Please design the front of the steel tub under our desktop placing machine. It closes the tub between floor and deck and carries the emergency stop, which the operator must see and hit from above.

Datum: bench level under the middle of the deck's front edge; x right, y back, z up, in mm.

- The deck rests at z 172. Two M4 screws come down at x ±111, y 10 and need threads in your piece.
- The side walls' inner faces are at x ±338.5; their outlines will follow your section. Their top flanges fill the corners from x ±320 outward, behind y 2.5.
- The floor sheet, 1.5 thick with its underside at z 22, ends at y 12 and joins you there.
- Stop button: hole 22.3, at x 255, with a 60 legend disc.

You may reach 60 in front of the deck. Dry indoor use; 300 a year.

At 300 a year a folded sheet needs no tooling and welds straight to its neighbours, so this is 1.5 mm DC01, laser cut, bent three times and powder coated after welding.

From the deck's edge the sheet falls forward as a fascia, 51 mm out over 58 mm of height. It faces up toward the operator, who sees the button and can strike it from above. The hole lies 33 mm down the slope, so the 60 mm disc stays 1.6 mm clear of the top bend. Below, the sheet turns round a nose of 20 mm outside radius, about 47 mm in front of the deck, and runs back to the floor. There a lip ends at y 12, flush with the floor sheet for a butt weld.

The top flange is 20 mm deep and carries two clinch nuts in 5.4 mm holes, since 1.5 mm of sheet is too thin for an M4 thread. Its ends are cut away from x ±319.5 outward, where the side flanges lie. The sheet is 677 mm long and fits between the walls.

The part in build123d (millimetres):

```python
"""Base front."""

import math
from collections import namedtuple
from functools import cache
from build123d import *

UP = (0, 0, 1)
CUT = Mode.SUBTRACT
SIDES = (-1, 1)
Row = namedtuple("Row", "kind d length way seats")
CLEARANCE = {2: 2.4, 2.5: 2.9, 3: 3.4, 4: 4.5, 5: 5.5}
COUNTERBORE = {2: 4.3, 3: 6, 4: 8, 5: 10}
CLINCH = {3: (4.2, 6.3, 1.5), 4: (5.4, 7.9, 2)}  # hole, body, height
SHEET = 1.5
BASE_X = 340
BASE_Z0 = 22
BASE_Z1 = 172
FLANGE = 20
WALL_X = BASE_X - SHEET
NOSE_Y, NOSE_Z, NOSE_R, CHIN_Y, FLOOR_SEAM = -51, 114, 20, -9, 12
FASCIA = math.atan2(-NOSE_Y, BASE_Z1 - NOSE_Z)
FASCIA_OUT = (0, -math.cos(FASCIA), math.sin(FASCIA))
STOP_X = 255
STOP_DOWN = 33
STOP_HOLE = 22.3
STOP_AT = (STOP_X, -STOP_DOWN * math.sin(FASCIA), BASE_Z1 - STOP_DOWN * math.cos(FASCIA))
DECK_T = 10
DECK_Z = BASE_Z1 + DECK_T
DECK_SCREWS = Row("Cap", 4, 10, UP, [(x, y, -4.5) for x, ys in ((-330, (10, 225, 442, 672)), (330, (10, 672)), (-111, (10, 675)), (111, (10, 675))) for y in ys])


def outline(corners):
    """A face through corners (u, v) or (u, v, radius)."""
    runs = []
    for before, corner, after in zip(corners[-1:] + corners[:-1], corners, corners[1:] + corners[:1]):
        tip = Vector(*corner[:2])
        if len(corner) == 2:
            runs.append([tip])
            continue
        a, b = (Vector(*before[:2]) - tip).normalized(), (Vector(*after[:2]) - tip).normalized()
        half = math.acos(a.dot(b)) / 2
        leg, rise = corner[2] / math.tan(half), corner[2] / math.sin(half) - corner[2]
        runs.append([tip + a * leg, tip + (a + b).normalized() * rise, tip + b * leg])
    edges = []
    for run, following in zip(runs, runs[1:] + runs[:1]):
        if len(run) == 3:
            edges.append(Edge.make_three_point_arc(*run))
        if (following[0] - run[-1]).length > 1e-6:
            edges.append(Edge.make_line(run[-1], following[0]))
    return Face(Wire(edges))


def folded(path, t=SHEET):
    """The corners of a bent sheet that lies left of the path; a bend's inside radius is t unless its point gives one."""
    near, far = [], []
    ways = [(Vector(*b[:2]) - Vector(*a[:2])).normalized() for a, b in zip(path, path[1:])]
    for point, a, b in zip(path, ways[:1] + ways, ways + ways[-1:]):
        across = Vector(*point[:2]) + Vector(-a.Y - b.Y, a.X + b.X) * (t / (1 + a.dot(b)))
        turn, r = a.cross(b).Z, point[2] if len(point) == 3 else t
        radii = ((), ()) if abs(turn) < 1e-9 else ((r + t,), (r,)) if turn > 0 else ((r,), (r + t,))
        near.append((*point[:2], *radii[0]))
        far.append((across.X, across.Y, *radii[1]))
    return near + far[::-1]


def prism(corners, axis, start, end, mode=Mode.ADD):
    """Sketches the corners across an axis, as (y, z), (x, z) or (x, y), and extrudes them along it."""
    start, end = sorted((start, end))
    plane = {"x": Plane.YZ.offset(start), "y": Plane.XZ.offset(-end), "z": Plane.XY.offset(start)}[axis]
    with BuildSketch(plane) as section:
        add(outline(corners))
    extrude(section.sketch, amount=end - start, dir=plane.z_dir, mode=mode)


def pad(x0, x1, y0, y1, z0, z1, mode=Mode.ADD):
    with Locations(((x0 + x1) / 2, (y0 + y1) / 2, (z0 + z1) / 2)):
        Box(abs(x1 - x0), abs(y1 - y0), abs(z1 - z0), mode=mode)


def at(point, z_way=UP, x_way=None):
    return Plane(origin=point, x_dir=x_way, z_dir=z_way).location


def boss(d, points, way, length, mode=Mode.ADD):
    with Locations(*[at(point, way) for point in points]):
        Cylinder(d / 2, length, align=(Align.CENTER, Align.CENTER, Align.MIN), mode=mode)


def drill(d, points, way, depth):
    boss(d, points, way, depth, CUT)


def clear(row, sunk=False, d=None):
    """Clearance holes for a row of screws, counterbored if sunk."""
    drill(d or CLEARANCE[row.d], row.seats, -Vector(row.way), row.length)
    if sunk:
        drill(COUNTERBORE[row.d], row.seats, row.way, 16)


def clinch_holes(row):
    clear(row, d=CLINCH[row.d][0])


def moved(row, place):
    way = (place * Pos(row.way)).position - place.position
    return row._replace(way=tuple(way), seats=[tuple((place * Pos(seat)).position) for seat in row.seats])


DECK = Pos(0, 0, DECK_Z)


@cache
def make_base_front():
    with BuildPart() as piece:
        prism(folded([(FLANGE, BASE_Z1), (0, BASE_Z1), (NOSE_Y, NOSE_Z, NOSE_R - SHEET), (CHIN_Y, BASE_Z0), (FLOOR_SEAM, BASE_Z0)]), "x", -WALL_X, WALL_X)
        for s in SIDES:
            pad(s * (BASE_X - FLANGE - 0.5), s * BASE_X, 2, FLANGE, BASE_Z1 - 5, BASE_Z1, CUT)
        drill(STOP_HOLE, [STOP_AT], -Vector(FASCIA_OUT), SHEET)
        clinch_holes(moved(DECK_SCREWS, DECK))
    return piece.part


result = make_base_front()
```
